This shaft carries a 230 mm drive wheel on one end and a ring gear on the other. Datum: the face that the wheel bolts against; distances count inward, to the gearbox.

The wheel has a 44 mm centre hole and five M12 studs on a 72 mm circle, pressed in from behind with a 12.8 mm knurl. Its tread's middle lies at 30 mm. A seal for a 50 mm track runs at about 25 mm. Two taper bearings of 40 mm bore stand from 29 to 48 mm and from 59 to 78 mm, with a spacer between. The ring gear starts at 79 mm with a 40 mm pilot bore, and ends at 108 mm in a 36-tooth spline of module 1. A washer and an M12 bolt press gear, bearings and spacer together with 40 kN.

The wheel load is 14.7 kN, and an emergency stop brings 478 N m. We need 600 a year.

With a 100 mm flange on a 40 mm shaft, bar would mostly become chips. The blank is upset-forged in 42CrMo4, hardened and tempered, then turned. Journal and seal track are induction-hardened and ground.

The flange is 12 mm thick, with a 43.96 mm pilot for the wheel and five 12.5 mm reamed holes that the studs' knurls bite into. At its back the wheel load bends the shaft with 14.7 kN × 18 mm = 265 N m, only 22 MPa on the 50 mm track.

The track ends in a shoulder at 29 mm, against which the bolt clamps the whole stack. The shaft stops at 107 mm, 1 mm short of the gear's hub, so the washer presses on the gear and not on the shaft.

Torque enters through 10 mm of spline at the end. The neck before it is 33 mm, with the bolt's thread inside; 478 N m gives about 69 MPa of shear there.

The part in build123d (millimetres):

```python
"""Wheel shaft, along Z. The brief's datum, the wheel's face, lies at z = 33, and inward is toward -Z. Names in _X are places along this axis."""

import math
from build123d import *

WHEEL_W = 75
WHEEL_X = 3
HUB_RISE = 6.5
HUB_T = 14
PILOT_D = 44
STUDS = 5
STUD_PCD = 72
STUD_SEAT_D = 12.5
WHEEL_OUT_X = WHEEL_X + WHEEL_W / 2
HUB_FACE_X = WHEEL_OUT_X + HUB_RISE
HUB_SEAT_X = HUB_FACE_X - HUB_T
SLIP = 0.04  # comes off every spigot
PRESS = 0.015  # stands on the journal: m5 under the taper bearings
PITCH = {3: 0.5, 4: 0.7, 5: 0.8, 6: 1, 8: 1.25, 10: 1.5, 12: 1.75}
BEARING_32008 = (40, 68, 19, 19, 14.5, 1, 6.6, 22, 13.856, 12.358, -114.304, 126.157)
WHEEL_SEAL = (50, 72, 8)
RING_BACK_X = -46
RING_HUB_L = 29
SPLINE_MODULE, SPLINE_TEETH, SPLINE_L, SPLINE_PLAY = 1, 36, 10, 0.06
CLAMP_BOLT = (12, 35)
CLAMP_GAP = 1
SHAFT_FLANGE_D, SHAFT_FLANGE_T, PILOT_L = 100, 12, 12
OUTER_CUP_X = -15
RING_PILOT_L = 6
SPLINE_NECK_D = 33
SHAFT_END_X = RING_BACK_X - RING_HUB_L + CLAMP_GAP


def polar(r, degrees):
    return r * math.cos(math.radians(degrees)), r * math.sin(math.radians(degrees))


def bolt_circle(pcd, count, first=0, step=None):
    return [polar(pcd / 2, first + k * (step or 360 / count)) for k in range(count)]


def trace(points):
    """The lines (a, b) and arcs (a, middle, b) of a closed outline. A corner may end in "C", size (a chamfer) or "R", size (a radius)."""
    stops = []
    for before, point, after in zip(points[-1:] + points[:-1], points, points[1:] + points[:1]):
        here = complex(*point[:2])
        if len(point) == 2:
            stops.append([here])
            continue
        back, on = ((complex(*p[:2]) - here) / abs(complex(*p[:2]) - here) for p in (before, after))
        half = math.acos((back / on).real) / 2
        if point[2] == "C":
            stops.append([here + back * point[3], here + on * point[3]])
        else:
            reach, crown = point[3] / math.tan(half), point[3] / math.sin(half) - point[3]
            stops.append([here + back * reach, here + (back + on) / abs(back + on) * crown, here + on * reach])
    runs = [run for stop, after in zip(stops, stops[1:] + stops[:1]) for run in (stop, [stop[-1], after[0]]) if abs(run[0] - run[-1]) > 1e-6]
    return [[(p.real, p.imag) for p in run] for run in runs]


def sketch(points, plane=Plane.XY):
    edges = [Edge.make_line(*run) if len(run) == 2 else Edge.make_three_point_arc(*run) for run in trace(points)]
    return plane * Face(Wire(edges))


def half_section(points):
    """(radius, z) points, to be revolved about Z."""
    return sketch(points, Plane.XZ)


def tapped(d, depth):
    """A blind coarse thread down from z = 0, drilled two pitches deeper."""
    core, end = round(d - PITCH[d] + 0.01, 1), depth + 2 * PITCH[d]
    return Solid.revolve(half_section([(0, 0), (d / 2, 0), (d / 2, -depth), (core / 2, -depth), (core / 2, -end), (0, -end - 0.3 * core)]), 360, Axis.Z)


def involute_flank(module, teeth, shift=0, backlash=0, helix=0, tip=1, root=1.25, steps=2):
    """(radius, half the tooth's angle in degrees) from root to tip, pressure angle 20 degrees."""
    lean = math.cos(math.radians(helix))
    pitch, pressure = module * teeth / 2 / lean, math.atan(math.tan(math.radians(20)) / lean)
    base, low, high = pitch * math.cos(pressure), pitch + module * (shift - root), pitch + module * (shift + tip)
    thick = (module * (math.pi / 2 + 2 * shift * math.tan(math.radians(20))) - backlash) / lean
    rolled = lambda r: math.tan(a := math.acos(min(base / r, 1))) - a
    return [(r, math.degrees(thick / 2 / pitch + rolled(pitch) - rolled(r))) for r in (low + (high - low) * k / steps for k in range(steps + 1))]


def spline_outline(inner):
    """The involute spline of the wheel shaft, or the hole that takes it."""
    flank = involute_flank(SPLINE_MODULE, SPLINE_TEETH, backlash=-SPLINE_PLAY / 2 if inner else SPLINE_PLAY / 2, tip=1.15 if inner else 1, root=1 if inner else 1.25)
    return [polar(r, 360 * k / SPLINE_TEETH + side * a) for k in range(SPLINE_TEETH) for side in (-1, 1) for r, a in flank[::-side]]


STUD_PLACES = bolt_circle(STUD_PCD, STUDS, 180)


def wheel_shaft_outline():
    journal, track, spline = (BEARING_32008[0] + PRESS) / 2, WHEEL_SEAL[0] / 2, SPLINE_MODULE * (SPLINE_TEETH + 2) / 2
    back, shoulder, step = HUB_SEAT_X - SHAFT_FLANGE_T, OUTER_CUP_X + BEARING_32008[2], RING_BACK_X - RING_PILOT_L
    return [(0, HUB_SEAT_X + PILOT_L), ((PILOT_D - SLIP) / 2, HUB_SEAT_X + PILOT_L, "C", 1), ((PILOT_D - SLIP) / 2, HUB_SEAT_X, "R", 1), (SHAFT_FLANGE_D / 2, HUB_SEAT_X, "C", 1), (SHAFT_FLANGE_D / 2, back, "C", 1),
            (track, back, "R", 2), (track, shoulder + 2.5), (track - 1, shoulder), (journal, shoulder, "R", 0.8), (journal, step, "C", 0.7), (SPLINE_NECK_D / 2, step, "R", 1.5),
            (SPLINE_NECK_D / 2, SHAFT_END_X + SPLINE_L + 0.5, "R", 1.5), (spline, SHAFT_END_X + SPLINE_L + 0.5), (spline, SHAFT_END_X, "C", 0.7), (0, SHAFT_END_X)]


CLAMP_THREAD = 27

with BuildPart() as shaft:
    revolve(half_section(wheel_shaft_outline()), Axis.Z)
    with BuildSketch(Plane.XY.offset(SHAFT_END_X)):
        Circle(BEARING_32008[0] / 2)
        add(sketch(spline_outline(False)), mode=Mode.SUBTRACT)
    extrude(amount=SPLINE_L + 1.5, mode=Mode.SUBTRACT)
    with Locations(Location((0, 0, SHAFT_END_X), (180, 0, 0))):
        add(tapped(CLAMP_BOLT[0], CLAMP_THREAD), mode=Mode.SUBTRACT)
    with Locations((0, 0, HUB_SEAT_X)), Locations(*STUD_PLACES):
        Hole(STUD_SEAT_D / 2, SHAFT_FLANGE_T + 1)

result = shaft.part
```
